- A 10 mm ball screw turns at up to 4,500 rpm inside a hollow sliding rod. This part sits on its free tip and carries a plastic ring that keeps the tip central.
- Datum: the tip's end face. The tip is 8.03 mm across and 8 mm long, ending at a 10 mm shoulder.
- Ring: split, 13.9 mm bore, 16.7 mm outside, 4.8 mm wide. It is sprung on from the front and must float.
- Rod bore: 17 mm. The part itself must never touch it.
- Other moving parts come as near as 2.5 mm ahead of the datum and 10 mm behind it.
- Greased, closed space. 5,000 a year.

What matters at 4,500 rpm is that the ring's groove runs true with the screw. The holder is turned from 303 stainless, grooved and reamed in one chucking.

Its 8 mm bore is pressed on the 8.03 mm tip against the shoulder, and its 8 mm length ends flush with the tip. That keeps 2 mm from the nearest part behind.

The outside is 15.8 mm: 0.6 mm clear of the rod all round, while the ring stands 0.45 mm proud and touches first. The groove has a 13.8 mm floor and is 5 mm wide, so the ring floats by 0.05 mm radially and 0.2 mm along the axis. The lands beside it are 1.5 mm wide and only 1 mm high, low enough for the split ring to spring over. Edges are broken by 0.3 mm.

CAD program (CadQuery, mm):

```python
"""Wear ring holder."""

import cadquery as cq

EDGE = 0.3
ROD_BORE = 17
JOURNAL_D = 8
TIP_L, TIP_D, TIP_GROOVE_D, TIP_GROOVE_W = 8, 15.8, 13.8, 5


def ring(d, bore, length, edge=0.0):
    part = cq.Workplane("XY").circle(d / 2).circle(bore / 2).extrude(length)
    if edge:
        part = part.edges("%CIRCLE").chamfer(edge)
    return part


holder = ring(TIP_D, JOURNAL_D, TIP_L, EDGE).cut(
    ring(ROD_BORE, TIP_GROOVE_D, TIP_GROOVE_W).translate((0, 0, (TIP_L - TIP_GROOVE_W) / 2))
)

result = holder
```
